A mower's deck hangs on front and rear cranks. On each side, one bar makes the rear crank follow the front one.

Datum: the front pin's centre. The bar stays level as it moves.
- Rear pin: 285 mm behind, at the same height.
- Both pins are 16 mm shoulder bolts with a 10 mm shoulder. They run in flanged bushes, 18 mm outside, pressed into the bar.
- Load: 1,600 N of tension, 1,920 N at peak, if the deck jams on one side.
- An M10 nut on the deck's front hanger, 18.5 mm across corners, moves in the bar's own plane. At the top of travel its centre is 152.5 mm behind the front pin and 6 mm above the line of the pins. It must not touch.
- Outdoors, beside a vibrating engine.
- 1,000 a year.

A straight bar would run into the hanger's nut, whose top corner rises about 15 mm above the pin line. So the bar is arched, with its middle 31 mm above the pins, and passes the nut with 2 mm to spare.

The arch costs bending. At the middle the bar is 20 mm deep and 6 mm thick. There 1,920 N × 31 mm gives 149 MPa, and the direct pull adds 16 MPa. The total of 165 MPa stays inside S235's 235 MPa, so a better steel isn't needed.

The ends widen to 30 mm round the 18 mm bush seats, leaving 6 mm of wall. The blank is laser cut flat with undersize eyes, and both are reamed in one jig. That keeps the 285 mm pitch equal on the left and right bars, so the deck hangs level.

The part in CadQuery (millimetres):

```python
"""Tie bar. The origin is midway between the two pins, 142.5 mm behind the front one; x points to the rear and y up."""

from math import acos, atan2, cos, degrees, dist, radians, sin
import cadquery as cq

LINK_T = 6
PIVOT_XS = (-305, -20)
EYE_D = 18
TIE_RISE = 31
CROWN_R = 10
END_R = 15


def polar(r, angle, centre=(0, 0)):
    return centre[0] + r * cos(radians(angle)), centre[1] + r * sin(radians(angle))


def bearing_to(a, b):
    return degrees(atan2(b[1] - a[1], b[0] - a[0]))


span = PIVOT_XS[1] - PIVOT_XS[0]
crown, eye = (0, TIE_RISE), (span / 2, 0)

# outward angles of the straights above and below the rear arm
bearing = bearing_to(crown, eye)
spread = degrees(acos((CROWN_R - END_R) / dist(crown, eye)))
upper, lower = bearing + spread, bearing - spread

crown_x, crown_y = polar(CROWN_R, upper, crown)
top_x, top_y = polar(END_R, upper, eye)
bottom_x, bottom_y = polar(END_R, lower, eye)
# the lower straights of the two arms meet at x = 0
notch_y = (eye[0] * cos(radians(lower)) + END_R) / sin(radians(lower))

result = (
    cq.Workplane("XY")
    # arched over the hanger's nut, with the deck at its up stop
    .moveTo(0, notch_y)
    .lineTo(bottom_x, bottom_y)
    .threePointArc((span / 2 + END_R, 0), (top_x, top_y))
    .lineTo(crown_x, crown_y)
    .threePointArc((0, TIE_RISE + CROWN_R), (-crown_x, crown_y))
    .lineTo(-top_x, top_y)
    .threePointArc((-span / 2 - END_R, 0), (-bottom_x, bottom_y))
    .close()
    .pushPoints([(-span / 2, 0), (span / 2, 0)])
    .circle(EYE_D / 2)
    .extrude(LINK_T / 2, both=True)
)
```
